One of two side frames of an electric gripper. It carries the drive and lets the gripper tilt in a fork. Datum: tilt axis and gripper's mid-plane; X toward the tips.

- Inner face at 15.5 mm, on three 7 mm posts with M3 screws at (-8, ±20) and (44, 0).
- Reducer: 26 x 25 mm on the axis, 8 mm boss, four M2.5 screws at (±6.5, ±6.5), torque 6.8 N m.
- Motor: 17 x 24 mm at (29, 0), 6 mm boss, M2 screws 6 mm to each side.
- Both front faces at 30 mm; pulleys start at 32.3 mm.
- Fork: 29 mm bush on the tilt axis, between 19 and 22 mm, in an arm 35 mm wide with its end rounded about that axis; tilt 45° each way.
- Fixed jaw pins, 5 mm, at (16.2, ±16), up to 1 kN each in this frame; link pins, 4 mm, at (12.2, ±24).
- Cover screw M2 at (28, -14).
- Fork's inner radius 28.2 mm.
- Dust and sweat; 100 a year.

Milling from solid 7075-T6 keeps drive, jaw pins and tilt bearing true to each other in one piece. Hard anodising gives the bearing a wearing skin.

The plate is 3 mm thick. Reducer and motor sit in cups bored from inside, with 2 mm floors between their faces at 30 mm and the cup tops at 32 mm, just under the pulleys. The screws are countersunk in those floors. Four at 9.2 mm radius take the reducer's torque: 6,800 / (4 x 9.2) = 185 N each.

The reducer's cup is also the tilt trunnion. Milled to 28.9 mm outside and bored 26.4 mm, it keeps a 1.25 mm wall, and no separate pivot takes up width.

Bosses 8 mm across lengthen the jaw pins' seats to 6.5 mm. The pins fill 6.1 mm of that, so the bearing pressure is 1,000 / (5 x 6.1) = 33 MPa. The pin holes are reamed for dowels.

The rear is a 27.5 mm radius about the tilt axis, so it swings clear of the fork.

The part in CadQuery (millimetres):

```python
"""Drive frame. Motor and reducer hang in its two cups; the larger is also the tilt trunnion."""

import cadquery as cq

PLAY = 0.05  # running fit
DOWEL_FIT = 0.01
GAP = 0.2  # round reducer and motor in their cups
CLEARANCE = {2: 2.4, 2.5: 2.9, 3: 3.4, 4: 4.5}
SUNK_HEAD = 2.24  # ISO 10642 head, in diameters
BODY_R, BODY_SHOULDER, BODY_FRONT, NOSE_X, PALM_R = 27.5, 32, (41, 11), 39, 12
FRAME_IN, FRAME_OUT, CUP_FLOOR, CUP_TOP = 15.5, 18.5, 30, 32
TRUNNION_D = 29
FORK_OUT = 22
POSTS = [(-8, 20), (-8, -20), (44, 0)]
WHEEL_COVER_SCREW = (28, -14)
MOTOR_X = 29
MOTOR_D = 17
MOTOR_BOSS = 6
MOTOR_CUP = 20.5
MOTOR_SCREWS = [(MOTOR_X, -6), (MOTOR_X, 6)]
REDUCER_D = 26
INPUT_D = 4
REDUCER_SCREWS = [(x, y) for x in (-6.5, 6.5) for y in (-6.5, 6.5)]
JAW_AT = (16.2, 16)
JAW_PIN = 5
JAW_BUSH = 8
LINK_AT = (-4, 8)
LINK_PIN = 4


def level(z):
    return cq.Workplane("XY", origin=(0, 0, z))


def both(half):
    return -half, half


JAW_PIVOTS = [(JAW_AT[0], y) for y in both(JAW_AT[1])]
LINK_PIVOTS = [(JAW_AT[0] + LINK_AT[0], y) for y in both(JAW_AT[1] + LINK_AT[1])]

motor = (MOTOR_X, 0)
front_x, front_y = BODY_FRONT

# plate
frame = (
    level(FRAME_IN)
    .moveTo(0, BODY_R)
    .lineTo(BODY_SHOULDER, BODY_R)
    .lineTo(front_x, front_y)
    .lineTo(front_x, -front_y)
    .lineTo(BODY_SHOULDER, -BODY_R)
    .lineTo(0, -BODY_R)
    .threePointArc((-BODY_R, 0), (0, BODY_R))
    .close()
    .extrude(FRAME_OUT - FRAME_IN)
    .edges("|Z")
    .edges("not <X")
    .fillet(10)
    .union(level(FRAME_IN).center(NOSE_X, 0).circle(PALM_R).extrude(FRAME_OUT - FRAME_IN))
)

# cups and jaw bushes
frame = (
    frame.copyWorkplane(level(FRAME_OUT))
    .circle(TRUNNION_D / 2 - PLAY)
    .extrude(CUP_TOP - FRAME_OUT)
    .copyWorkplane(level(FRAME_OUT))
    .pushPoints([motor])
    .circle(MOTOR_CUP / 2)
    .extrude(CUP_TOP - FRAME_OUT)
    .copyWorkplane(level(FRAME_OUT))
    .pushPoints(JAW_PIVOTS)
    .circle(JAW_BUSH / 2)
    .extrude(FORK_OUT - FRAME_OUT)
)

# bores of the cups, and the openings in their floors
frame = (
    frame.copyWorkplane(level(FRAME_IN))
    .circle(REDUCER_D / 2 + GAP)
    .cutBlind(CUP_FLOOR - FRAME_IN)
    .copyWorkplane(level(FRAME_IN))
    .pushPoints([motor])
    .circle(MOTOR_D / 2 + GAP)
    .cutBlind(CUP_FLOOR - FRAME_IN)
    .copyWorkplane(level(CUP_TOP))
    .pushPoints([(0, 0)])
    .hole(2 * INPUT_D)
    .copyWorkplane(level(CUP_TOP))
    .pushPoints([motor])
    .hole(MOTOR_BOSS)
)

# countersunk screws
for d, face, spots in ((2.5, CUP_TOP, REDUCER_SCREWS), (2, CUP_TOP, MOTOR_SCREWS), (3, FRAME_OUT, POSTS)):
    frame = (
        frame.copyWorkplane(level(face))
        .pushPoints(spots)
        .cskHole(CLEARANCE[d], SUNK_HEAD * d, 90)
    )

# pins and the wheel cover screw
frame = (
    frame.copyWorkplane(level(FORK_OUT))
    .pushPoints(JAW_PIVOTS)
    .hole(JAW_PIN - DOWEL_FIT)
    .copyWorkplane(level(FRAME_OUT))
    .pushPoints(LINK_PIVOTS)
    .hole(LINK_PIN - DOWEL_FIT)
    .copyWorkplane(level(FRAME_OUT))
    .pushPoints([WHEEL_COVER_SCREW])
    .hole(2)
)

result = frame
```
